The lower shell of a toy robot's round head connects it to a driven neck. Children pull the head off by hand. Heights are from the head's widest circle, up positive.

- Upper shell: meets at −6 mm, radius 59.6, inner radius 58.05; three Ø5.6 bosses end at +25 mm, at radius 29.5 and 0°, 112° and 248°, for 2.6 × 10 screws from below
- Neck drum: Ø27.4, top at −18; 20 grooves 1.9 mm wide and 12 mm long
- Post on the drum: Ø13.6, 16 mm high; groove 0.8 mm deep, its upper flank starting at −6 and sloping 25° to the axis
- Trunk: Ø72, top at −39; collar Ø31.4 up to −32
- Shoulder pads: left and right under the head's rim, tops at −43
- Torque 0.07 N m; to go on with about 30 N and come off with 30 to 50 N
- Dropped from 850 mm; 60,000 a year

The neck post is stiff, so the spring has to be in the head. Four flat fingers, 11 mm wide and 1.4 mm thick, stand on the roof of the neck's socket, inside the closed head, where a fall doesn't reach them; with the head off, a small finger can touch them through the post's hole. To pass the post each bends 0.7 mm over 10.5 mm. A flat strip strains by 1.5 × 1.4 × 0.7 / 10.5² = 1.3 %, fit for repeated use in ABS. In a finger curved round the post, even one only 6 mm wide, the inner edges would lie 1.2 mm from the neutral axis and stretch by 3 × 1.2 × 0.7 / 10.5² = 2.3 %. That is close to the yield of ABS, and too much for a head that is pulled off again and again.

The post's hole is therefore a square of 14.2 mm, with a finger on each side. Each presses with about 10 N, so that the head goes on with about 30 N. With a friction of 0.3 on the post's 25° flank it comes off with 4 × 10 × (0.3 + 0.47) / (1 − 0.3 × 0.47) = 36 N.

Torque goes another way: 20 ribs in the socket engage the drum's grooves, so the fingers only hold the head down.

The shell is injection moulded, 1.5 mm thick. At the seam the lip's root brings the wall to 3.3 mm, and the corner at the rim is about 3 mm thick; both may sink, and they set the cooling time. Its underside is recessed to −37.5 and clears the trunk by 1.5 mm, while the rim drops to −42 and hides the gap. The three screws sit deep in towers that open into this recess, covered by the trunk when the head is on. Cups at the tops of the towers take the upper shell's bosses and centre it, with 0.15 mm of play all round. The 2.5 mm lip stands 0.5 mm clear of the upper shell and only backs the seam.

The part in build123d (millimetres):

```python
"""Head bottom."""

from functools import cache
from math import cos, radians, sin, sqrt, tan
from build123d import *

WALL = 2
SKIN = 1.5  # the shell's wall
RIB = 1.2
CORE_DRAFT = 0.6  # bores, bosses and ribs, degrees
SHUT_DRAFT = 3  # sides of the fingers, degrees
PLAY = 0.3  # on the diameter of a running fit
CLEAR_D = 3
HEAD_ROOM = 5.6
BOSS_D, TOWER_D = 5.6, 8.2
SHOULDER_Z = 107
HEAD_Z = 169
HEAD_RISE = HEAD_Z - SHOULDER_Z
HEAD_R = 60
CROWN_ROWS = [(HEAD_R, 0), (59, 11), (56, 21.5), (50.5, 31), (42.5, 39), (33, 44.5), (24, 47)]
CHIN_ROWS = [(59.6, -6), (57.5, -16), (54, -24.5), (48.5, -33), (43, -38.5), (38, -42)]
CROWN_TOP, SEAM_R, SEAM = CROWN_ROWS[-1][1], *CHIN_ROWS[0]
LIP_R, LIP_H = 58, 2.5
GROOVE_W = 1.3
GROOVE_DEPTH = 0.5
GROOVE_TO = -16
RIVET_X, RIVET_HEIGHTS, RIVET_R, RIVET_PROUD = 6, (38, 23.5, -34.5), 1.8, 0.6
RECESS_R, RECESS_Z = 36.8, -37.5  # takes the top of the torso
HEAD_SCREW_R, HEAD_SCREW_ANGLES, HEAD_SCREW_Z = 29.5, (0, 112, 248), 25
COLLAR_TO = 30
SHAFT_D = 27.4
SPLINES = 20
SPLINE_R = 12.1
SPLINE_W = 1.9
DRUM_TOP, DRUM_SPLINES = 44, 12
POST_D = 13.6
POST_CATCH = 12
FINGER_W, FINGER_T, FINGER_BARB = 11, 1.4, 0.7


def lean(height, angle=CORE_DRAFT):
    """How far a drafted face leans over that height."""
    return abs(height) * tan(radians(angle))


def polar(radius, angle):
    return radius * cos(radians(angle)), radius * sin(radians(angle))


def section(*points, plane=Plane.XZ):
    """A closed outline through points; on XZ they are radius and height."""
    with BuildSketch(plane) as sketch:
        with BuildLine():
            Polyline(*points, close=True)
        make_face()
    return sketch.sketch


def rounded_box(width, height, radius, at=(0, 0)):
    with BuildSketch() as sketch:
        with Locations(at):
            RectangleRounded(width, height, radius)
    return sketch.sketch


def drafted(sketch, wide, narrow, angle=CORE_DRAFT):
    """The outline as drawn at height wide, tapering toward height narrow."""
    prism = Solid.extrude(Pos(0, 0, wide) * sketch.face(), (0, 0, narrow - wide))
    sides = [face for face in prism.faces() if abs(face.normal_at().Z) < 0.5]
    return prism.draft(sides, Plane((0, 0, wide), z_dir=(0, 0, narrow - wide)), angle)


def pin(diameter, tip, root, angle=CORE_DRAFT):
    """A boss or core pin on Z: that diameter at height tip, growing by its draft toward height root."""
    small, large = diameter / 2, diameter / 2 + lean(root - tip, angle)
    radii = (small, large) if tip < root else (large, small)
    return Solid.make_cone(*radii, abs(root - tip), Plane.XY.offset(min(tip, root)))


def finger_blades(width, tip, root, reach):
    """A block that trims the sides of a flat finger, on +Y or -Y: that wide at height tip."""
    return drafted(rounded_box(width + 2 * lean(root - tip, SHUT_DRAFT), 2 * reach, 1), root, tip, SHUT_DRAFT)


def screw_well(mouth, joint):
    """The hollow of a screw tower from its mouth: room for the head, a floor, and a cup at height joint for the other shell's boss."""
    way = 1 if joint > mouth else -1
    with BuildPart() as well:
        add(pin(HEAD_ROOM, joint - way * WALL, mouth - way))
        add(pin(CLEAR_D, joint, joint - way * WALL))
        add(pin(BOSS_D + PLAY, joint, joint + way * 2, 5))
    return well.part


def inset(rows, depth):
    """Rows of the curve that runs that deep under the head's skin."""
    curve = Edge.make_spline([Vector(row) for row in rows])
    side = 1 if rows[-1][1] > rows[0][1] else -1
    points = [curve.position_at(k / 8) + curve.tangent_at(k / 8).rotate(Axis.Z, 90 * side) * depth for k in range(9)]
    return [(point.X, point.Y) for point in points]


def radius_at(rows, height):
    curve = Edge.make_spline([Vector(row) for row in rows])
    return min((curve.position_at(k / 400) for k in range(401)), key=lambda point: abs(point.Y - height)).X


def panel_line(rows, start):
    """The V groove down the face and the back of the head, from that height until it runs out past the last row."""
    curve = Plane.YZ * Edge.make_spline([Vector(row) for row in rows])
    path = curve.trim(min((k / 200 for k in range(200)), key=lambda share: abs(curve.position_at(share).Z - start)), 1)
    along = path % 0
    across = Plane(path @ 0, x_dir=(1, 0, 0), z_dir=along if along.Z < 0 else -along)
    vee = section((0, GROOVE_DEPTH), (GROOVE_W, -GROOVE_DEPTH), (-GROOVE_W, -GROOVE_DEPTH), plane=across)
    groove = Solid.sweep(vee.face(), Wire([path, Edge.make_line(path @ 1, path @ 1 + path % 1 * 3)]))
    return [groove, groove.rotate(Axis.Z, 180)]


def rivets(rows, heights):
    """The small domes beside the groove, front and back."""
    sunk = inset(rows, RIVET_R - RIVET_PROUD)
    with BuildPart() as domes:
        for z in heights:
            r, slope = radius_at(sunk, z), (radius_at(sunk, z - 1) - radius_at(sunk, z + 1)) / 2
            y = sqrt(r**2 - RIVET_X**2)
            with Locations(*[Plane((RIVET_X, side * y, z), z_dir=(RIVET_X, side * y, slope * r)) for side in (1, -1)]):
                Sphere(RIVET_R, arc_size1=20, align=None)
    return domes.part


def head_screw_places():
    return [polar(HEAD_SCREW_R, angle) for angle in HEAD_SCREW_ANGLES]


FINGER_BORE = POST_D + PLAY
FINGER_ROOT, FINGER_CATCH = DRUM_TOP + SKIN - HEAD_RISE, DRUM_TOP + POST_CATCH - HEAD_RISE


def head_fingers():
    """They stand on the roof of the neck's socket, inside the head. They are flat: an arc would strain nearly twice as much."""
    r, crest = FINGER_BORE / 2, POST_D / 2 - FINGER_BARB
    with BuildPart() as finger:
        extrude(section((r + lean(POST_CATCH), FINGER_ROOT), (r, FINGER_CATCH - 2.4), (crest, FINGER_CATCH - 0.5), (crest, FINGER_CATCH), (r, FINGER_CATCH + r - crest),
                        (r + FINGER_T - 0.2, FINGER_CATCH + r - crest), (r + FINGER_T + 0.15, FINGER_ROOT + 0.5), (r + FINGER_T + 0.65, FINGER_ROOT), plane=Plane.YZ), FINGER_W, both=True)
        add(finger_blades(FINGER_W, FINGER_CATCH + 1.5, FINGER_ROOT, POST_D), mode=Mode.INTERSECT)
    return [finger.part.rotate(Axis.Z, turn) for turn in (0, 90, 180, 270)]


@cache
def make_head_bottom():
    rim_r, rim = CHIN_ROWS[-1]
    inner = [row for row in inset(CHIN_ROWS, SKIN) if RECESS_Z < row[1] < -18]
    step, roof, hole = COLLAR_TO + 1 - HEAD_RISE, DRUM_TOP - HEAD_RISE, FINGER_BORE / 2 + lean(POST_CATCH + SKIN)
    wide, bore, lip = SHAFT_D / 2 + WALL + 2 * PLAY, SHAFT_D / 2, LIP_R - 1.5 * PLAY
    with BuildPart() as bottom:
        with BuildSketch(Plane.XZ):
            with BuildLine():
                Spline(*CHIN_ROWS)
                Polyline((rim_r, rim), (RECESS_R + 0.2, rim), (RECESS_R, RECESS_Z - 1.5), (RECESS_R - 1.5, RECESS_Z),
                         (wide + 0.6, RECESS_Z), (wide, RECESS_Z + 0.6), (wide - 0.1, step), (bore + 0.6, step), (bore, step + 0.6),
                         (bore - 0.15, roof), (hole + 0.8, roof), (hole + 0.8 - SKIN, roof + SKIN),
                         (bore + SKIN - 0.3, roof + SKIN), (bore + SKIN - 0.1, step + SKIN), (wide + SKIN - 0.2, step + SKIN),
                         (wide + SKIN, RECESS_Z + SKIN), (RECESS_R - 0.8, RECESS_Z + SKIN), (RECESS_R + SKIN, RECESS_Z - 0.8), (RECESS_R + 4.2, RECESS_Z - 0.8))
                Spline((RECESS_R + 4.2, RECESS_Z - 0.8), *inner[::-1], (lip - RIB - 0.3, -14))
                Polyline((lip - RIB - 0.3, -14), (lip - RIB, SEAM + LIP_H), (lip - 0.4, SEAM + LIP_H), (lip - 0.05, SEAM + LIP_H - 0.6), (lip, SEAM), (SEAM_R, SEAM))
            make_face()
        revolve(axis=Axis.Z)
        # The post's hole is square, flush with the flat fingers; the cone left at its mouth clears the post's foot
        add(drafted(rounded_box(2 * hole, 2 * hole, 0.5), roof, FINGER_ROOT), mode=Mode.SUBTRACT)
        add(head_fingers())
        with PolarLocations(0, SPLINES, start_angle=180 / SPLINES):
            add(spline_rib(roof + 0.5, roof - DRUM_SPLINES + 1))
        with Locations(*head_screw_places()):
            add(pin(TOWER_D, HEAD_SCREW_Z + 1.5, RECESS_Z + 1))
            add(screw_well(RECESS_Z, HEAD_SCREW_Z), mode=Mode.SUBTRACT)
        add(rivets(CHIN_ROWS, RIVET_HEIGHTS[2:]))
        add(panel_line(CHIN_ROWS, GROOVE_TO), mode=Mode.SUBTRACT)
    return bottom.part


def spline_rib(root, tip):
    """One rib of a splined socket, on +X."""
    return drafted(rounded_box(2.4, SPLINE_W - PLAY, 0.3, (SPLINE_R + PLAY + 1.1, 0)), root, tip)


result = make_head_bottom()
```
